Four lead couplers need a home at the rear of the robot's elbow, in the open once the lid is off. The leads on both sides of them must be held too.

Datum: elbow axis, x rearward, y across, z up. The housing's mouth is flat at x = 43, with M3 threads at y = ±32, z = 31. The lid's inside is at x = 68.5.

Each coupler has a 9 mm threaded body, an 11 mm collar and an 11 mm nut 2 mm thick, and 8 mm of thread. With its plug in, it ends 21 mm from the collar's seat; the plug should point up. A hand puts up to 20 N on one plug. Incoming leads run in a 16 mm P-clip with its loop centred at (20, 26, 14.5), outgoing ones in a 12 mm P-clip at (9, −6.5, 42). Closed, warm, dry space. One per robot, 200 a year.

Couplers, two clips and two fixing points lie in different planes, which makes this a natural printed piece: PA12 powder, one part, no tool.

The shelf is 14 × 50 mm and 5 mm thick, at z = 31 to 36, just outside the mouth. That uses 7 of the couplers' 8 mm of thread with the nut on. Four 9.4 mm holes at 12 mm pitch leave 1 mm between nuts.

Two ears, 3 mm thick, take the screws. A 20 N push on an inner coupler bends the shelf with 20 × 26 × 38 / 64 = 309 N mm. Beside a hole the section is 4.6 × 5 mm, so the stress is 16 MPa, about a third of what PA12 bears.

An arm reaches forward to x = 16 and carries an 8 mm post for one clip and a block for the other. Each has a 2.3 mm pilot for a tapping screw.

CAD program (CadQuery, mm):

```python
"""Elbow rack. Screwed across the housing's mouth, so that the lid comes off alone and leaves the four plugs in the open.
Its arm carries a clip for the leads on each side of them, and the outgoing leads, which lie coiled in the housing, let it be drawn out to reach those."""

import math
import cadquery as cq

ELBOW_REAR = 43
METRIC = {3: (0.5, 3.4, 5.5, 2.5), 4: (0.7, 4.5, 7, 3), 5: (0.8, 5.5, 8.5, 4), 6: (1, 6.6, 10, 5)}
COUPLER = dict(hole=9.4, pitch=12)
RACK_THICK = 5
ELBOW_RACK_AT, ELBOW_RACK_SCREWS, RACK_EAR = (50, 31), [(-32, 31), (32, 31)], 3  # (x, z) of the elbow's row, which stands outside the housing's mouth, plugs upward
COIL_CLAMP, COIL_CLAMP_X, FEED_CLAMP, FEED_CLAMP_Y = ((-6.5, 42), 12, (5.5, 42)), 16, ((20, 14.5), 16, (20, 29.5)), 17


def block(x0, x1, y0, y1, z0, z1):
    return cq.Workplane("XY", origin=(x0, y0, z0)).box(x1 - x0, y1 - y0, z1 - z0, centered=False)


def elbow_couplers():
    """(x, y) of each."""
    return [(ELBOW_RACK_AT[0], (1.5 - k) * COUPLER["pitch"]) for k in range(4)]


(x, z), (coil_y, coil_z), (feed_x, feed_z) = ELBOW_RACK_AT, COIL_CLAMP[2], FEED_CLAMP[2]
half, post = 2 * COUPLER["pitch"] + 1, 8
ear_y = ELBOW_RACK_SCREWS[1][0] - post / 2

plate = (
    cq.Workplane("XY", origin=(x, 0, z))
    .box(2 * (x - ELBOW_REAR), 2 * half, RACK_THICK, centered=(True, True, False))
    .edges("|Z")
    .fillet(5)
    .union(block(ELBOW_REAR, ELBOW_REAR + RACK_EAR, -ear_y, ear_y, z, z + RACK_THICK))
    .union(block(COIL_CLAMP_X, x, coil_y - post / 2, FEED_CLAMP_Y, z, z + RACK_THICK))
)
coupler_holes = (
    cq.Workplane("XY", origin=(0, 0, z))
    .pushPoints(elbow_couplers())
    .circle(COUPLER["hole"] / 2)
    .extrude(RACK_THICK)
)

ears = (
    cq.Workplane("YZ", origin=(ELBOW_REAR, 0, 0))
    .pushPoints([(y - math.copysign(1.5, y), high) for y, high in ELBOW_RACK_SCREWS])
    .rect(12, 10)
    .extrude(RACK_EAR)
    .edges("|X")
    .fillet(3)
)
screw_holes = (
    cq.Workplane("YZ", origin=(ELBOW_REAR, 0, 0))
    .pushPoints(ELBOW_RACK_SCREWS)
    .circle(METRIC[3][1] / 2)
    .extrude(x - ELBOW_REAR)
)

coil_post = block(COIL_CLAMP_X, COIL_CLAMP_X + post, coil_y - post / 2, coil_y + post / 2, z, coil_z + post / 2)
coil_hole = cq.Workplane("YZ", origin=(COIL_CLAMP_X, coil_y, coil_z)).circle(1.15).extrude(post)

feed_post = block(feed_x - post / 2, feed_x + post / 2, coil_y - post / 2, FEED_CLAMP_Y, feed_z - post / 2, z + RACK_THICK)
feed_hole = (
    cq.Workplane("XZ", origin=(feed_x, FEED_CLAMP_Y, feed_z))
    .circle(1.15)
    .extrude(FEED_CLAMP_Y - coil_y + post / 2)
)

result = (
    plate.cut(coupler_holes)
    .union(ears)
    .cut(screw_holes)
    .union(coil_post)
    .cut(coil_hole)
    .union(feed_post)
    .cut(feed_hole)
)
```
